The front of a wren box opens sideways for its yearly clean, and this is that front. Heights are from the bottom of the box; distances across are from the right wall's outer face, where the hinges sit. The opening is 72 mm wide, to the left wall. The roof's front skirt hangs down to 127.9 mm. The floor stops the part 12 mm behind the box's front, and the right wall's edge lies at 13 mm. Hinge screws, 2 x 8 mm, enter the right edge 6 mm behind the front, at heights 24, 38, 94 and 108. A latch turns on a 2.5 mm screw, 9.6 mm deep, at 52.3 mm across and 24.7 mm up. A nameplate covers the middle up to 76.3 mm. Wrens and small tits must get in, house sparrows not, and the young must climb out. It carries its own weight and 5 N from a finger, outdoors; 20,000 a year.

The floor's stop and the box's front plane fix the thickness at 12 mm. Pine suits it, with upright grain so that it stays stiff between the hinges. At 71 mm wide it keeps 1 mm free at the left wall for paint and swelling. At 126.5 mm high it swings 1.4 mm below the roof's skirt.

A house sparrow needs about 32 mm, so the entrance is 28 mm. Its centre is 94 mm up, which leaves almost 4 mm above the nameplate.

Inside, six grooves 3 mm wide and 1.5 mm deep, 8 mm apart, give the young a foothold up to the hole. They are one cutter wide, so they are routed in the same set-up as the entrance. The latch's pilot is 1.7 mm across and stops at 10 mm, short of the inner face. The hinge pilots are 1.3 mm across and 8 mm deep.

CAD program (OpenSCAD, mm):

```openscad
/* Door. x = 0 is its middle and the hinge edge lies at x = 35.5; the front is at y = 0, the bottom at z = 0.
PIVOT_X and DOOR_X are measured from the middle of the box. */

$fn = 96;

BOARD = 12;
WIDTH = 84;
WALL_X = (WIDTH - BOARD) / 2;
DOOR_GAP = 1;
DOOR_WIDTH = WIDTH - BOARD - DOOR_GAP;
DOOR_HEIGHT = 126.5;  // low enough to swing under the front skirt, which hides its top from above
DOOR_X = (WIDTH - DOOR_WIDTH) / 2;
ENTRANCE_D = 28;
ENTRANCE_Z = 94;
GROOVE_LENGTH = 40;  // footholds for the young
GROOVE_WIDTH = 3;
GROOVE_DEPTH = 1.5;
GROOVE_Z = 32;
GROOVE_PITCH = 8;
GROOVES = 6;
HINGE_Z = [31, 101];
LEAF_HOLE_Y = (BOARD + DOOR_GAP) / 2;
LEAF_HOLE_Z = [-7, 7];
HINGE_Y = BOARD + DOOR_GAP / 2;
NOTCH_X = -25.5;
NOTCH_TOP = -2;
LATCH_TILT = 4.5;
KEEPER_Z = 23.5;
LATCH_SCREW = [2.5, 12, 5, 2];  // DIN 7996
HINGE_PILOT = [1.3, 8];  // diameter, depth
LATCH_PILOT = [1.7, 10];
SEAT_Y = NOTCH_TOP - LATCH_SCREW[0] / 2;
PIVOT_X = -WALL_X - NOTCH_X * cos(LATCH_TILT) - SEAT_Y * sin(LATCH_TILT);
PIVOT_Z = KEEPER_Z + NOTCH_X * sin(LATCH_TILT) - SEAT_Y * cos(LATCH_TILT);
HINGE_SCREW_Z = [for (z = HINGE_Z, dz = LEAF_HOLE_Z) z + dz];
EPS = 0.01;

// Drill along +z from z = 0, starting just outside the face.
module drill(d, depth) {
    translate([0, 0, -EPS])
        cylinder(d = d, h = depth + EPS);
}

module groove() {
    hull()
        for (x = [-GROOVE_LENGTH / 2, GROOVE_LENGTH / 2])
            translate([x, BOARD - GROOVE_DEPTH, 0])
                rotate([-90, 0, 0])
                    cylinder(d = GROOVE_WIDTH, h = GROOVE_DEPTH + EPS);
}

module door() {
    difference() {
        translate([-DOOR_WIDTH / 2, 0, 0])
            cube([DOOR_WIDTH, BOARD, DOOR_HEIGHT]);

        // entrance
        translate([0, 0, ENTRANCE_Z])
            rotate([-90, 0, 0])
                drill(ENTRANCE_D, BOARD + EPS);

        // footholds in the back
        for (i = [0 : GROOVES - 1])
            translate([0, 0, GROOVE_Z + i * GROOVE_PITCH])
                groove();

        // latch pilot in the front
        translate([PIVOT_X - DOOR_X, 0, PIVOT_Z])
            rotate([-90, 0, 0])
                drill(LATCH_PILOT[0], LATCH_PILOT[1]);

        // hinge pilots in the edge
        for (z = HINGE_SCREW_Z)
            translate([DOOR_WIDTH / 2, HINGE_Y - LEAF_HOLE_Y, z])
                rotate([0, -90, 0])
                    drill(HINGE_PILOT[0], HINGE_PILOT[1]);
    }
}

door();
```
